- Carries a track's drive sprocket between two bearings, and is driven by a chain outside them.
- Datum: the track's centre plane; positions along the axis, outward positive.
- Sprocket hub: 30 mm bore, from -25 to 25, key 8 × 7 × 40. It goes on from the outer end.
- Bearings: two 6205 (25 × 52 × 15), centred at -59.2 and 59.2. The shaft must hold both inner rings in both directions.
- Chain sprocket: 25 mm bore, from 87.5 to 115.5, teeth centred at 92, key 8 × 7 × 28. It slips on after the bearing. An M8 set screw onto each key keeps hub and chain sprocket from sliding.
- Washers are held by M6 screws at both ends, -77 and 115.5.
- Torque: 62 Nm rated, 145 Nm peak, at 100 rpm. Chain pull: 4.4 kN peak.
- Splashed with mud.
- 60 a year.

The chain pulls outside the bearing, so the worst bending sits at 59.2: 4.4 kN × 32.8 mm = 144 Nm. With 145 Nm of torque, a 25 mm section sees about 125 MPa combined. The 23.9 mm circlip groove beside it sees about the same. C45 bar has ample yield for this, but the bending reverses at each turn, so fatigue decides. The sharp groove raises the bending stress up to threefold, and C45 bears about 200 MPa endlessly. At rated torque the chain pulls 1.9 kN: 1.9 kN × 25.3 mm = 48 Nm, or 36 MPa in the groove and 108 MPa at its edge, which is safe. At peak these are 83 and 250 MPa, good for roughly 200 000 turns, or 33 hours at 100 rpm. So peak torque is for short pulls only.

The shaft is turned from both ends. A 36 mm collar stops the hub at -25. Shoulders at ±51.7 locate the bearings and a circlip groove outside each one locks it. The shoulders' inner corners have a 0.6 mm radius, which clears the bearing's 1 mm chamfer. A grinding wheel can't reach into sharp corners, and cracks would start there, close to the worst bending.

The journals are ground to 25.01 mm for a press fit. Beyond the outer groove the diameter drops to 24.98 mm, so bearing and chain sprocket slip over it. Both keyseats are 4 mm deep; the outer one runs out of the shaft's end, so its key slides in lengthwise. Each end is tapped M6, and the shaft is zinc plated. All diameters are finished sizes: the bearing seats are masked, and the rest is turned 0.016 mm smaller for 8 µm of zinc.

The model, in CadQuery:

```python
"""Drive shaft."""

import cadquery as cq

PITCH = {4: 0.7, 6: 1, 8: 1.25, 10: 1.5, 12: 1.75}
HALF = 76
PLATE = 5
INSIDE = HALF - PLATE
FIT_U = INSIDE - 0.3  # where each bearing housing seats: the inside of the side plate that carries it, less 0.3 play
AXLE_BEARING = (25, 52, 15)  # 6205-2RS: 7.8 kN static, against 5.9 kN on the outer one at peak torque
JOURNAL_D = AXLE_BEARING[0] + 0.01
SEAT_D, COLLAR_D, COLLAR_L = 30, 36, 6
HUB_L = 50
HUB_KEY = (40, 8, 7)
HUB_KEY_DEPTH = 4
CARRIER_LIP = 4
CLIP_U = FIT_U - CARRIER_LIP  # both bearings are clipped to shaft and housing, so the axle ties the side plates together
SHOULDER_U = CLIP_U - AXLE_BEARING[2]
SHOULDER_R = 0.6  # in the shoulders' inner corners; it clears the bearing's 1 mm chamfer
SHAFT_CLIP_D = 23.9
SHAFT_GROOVE = 1.3
SHAFT_START_U = -77
END_D = 25
END_KEY = (28, 8, 7)
END_KEY_DEPTH = 4
SHAFT_TAP = 16
CHAIN_U = 92
TOOTH_W = 9
CHAIN_HUB_L = 28
CHAIN_SEAT_U = CHAIN_U - TOOTH_W / 2
END_U = CHAIN_SEAT_U + CHAIN_HUB_L


def turned(profile):
    """A solid of revolution about z from corners (diameter, z)."""
    return cq.Workplane("XZ").polyline([(d / 2, z) for d, z in profile]).close().revolve(360, (0, 0, 0), (0, 1, 0))


def blind_thread(d, mouth, depth, way):
    """A tapped hole on the z axis, with the tap drill's run-on and point."""
    core, floor = d - PITCH[d], mouth + way * (depth + 3 * PITCH[d])
    return turned([(0, mouth), (d, mouth), (d, mouth + way * depth), (core, mouth + way * depth), (core, floor), (0, floor + way * 0.3 * core)])


def keyseat(key, floor, z):
    """A round-ended keyseat on the +x side of a shaft along z."""
    return cq.Workplane("YZ", origin=(floor, 0, z)).slot2D(key[0], key[1], 90).extrude(key[2])


def clip_groove(z):
    """A circlip groove around the shaft, from z upwards."""
    return cq.Workplane("XY", origin=(0, 0, z)).circle(SEAT_D / 2).circle(SHAFT_CLIP_D / 2).extrude(SHAFT_GROOVE)


def is_shoulder_corner(edge):
    """Whether an edge is the inner corner of a bearing shoulder."""
    return (edge.geomType() == "CIRCLE" and abs(edge.radius() - JOURNAL_D / 2) < 1e-3
            and abs(abs(edge.Center().z) - SHOULDER_U) < 1e-3)


END_KEY_U = (CHAIN_SEAT_U + END_U) / 2
END_SEAT, END_SEAT_U = (END_KEY[0] + 2 * END_KEY[1], *END_KEY[1:]), END_KEY_U + END_KEY[1] / 2  # it runs out of the shaft's end
SLIP_D, SLIP_U = END_D - 0.02, CLIP_U + SHAFT_GROOVE / 2  # beyond the circlip, bearing and chain sprocket slip on
SHAFT_PROFILE = [(JOURNAL_D - 2, SHAFT_START_U), (JOURNAL_D, SHAFT_START_U + 1), (JOURNAL_D, -SHOULDER_U), (SEAT_D, -SHOULDER_U),
                 (SEAT_D, -HUB_L / 2 - COLLAR_L), (COLLAR_D, -HUB_L / 2 - COLLAR_L), (COLLAR_D, -HUB_L / 2), (SEAT_D - 0.02, -HUB_L / 2),
                 (SEAT_D - 0.02, SHOULDER_U - 0.5), (SEAT_D - 1.02, SHOULDER_U), (JOURNAL_D, SHOULDER_U), (JOURNAL_D, SLIP_U),
                 (SLIP_D, SLIP_U), (SLIP_D, END_U - 0.5), (SLIP_D - 1, END_U)]


def make_drive_shaft():
    return (
        turned([(0, SHAFT_START_U), *SHAFT_PROFILE, (0, END_U)])
        .edges().filter(is_shoulder_corner).fillet(SHOULDER_R)
        .cut(keyseat(HUB_KEY, SEAT_D / 2 - HUB_KEY_DEPTH, 0))
        .cut(keyseat(END_SEAT, END_D / 2 - END_KEY_DEPTH, END_SEAT_U))
        .cut(clip_groove(CLIP_U))
        .cut(clip_groove(-CLIP_U - SHAFT_GROOVE))
        .cut(blind_thread(6, SHAFT_START_U, SHAFT_TAP, 1))
        .cut(blind_thread(6, END_U, SHAFT_TAP, -1))
    )


result = make_drive_shaft()
```
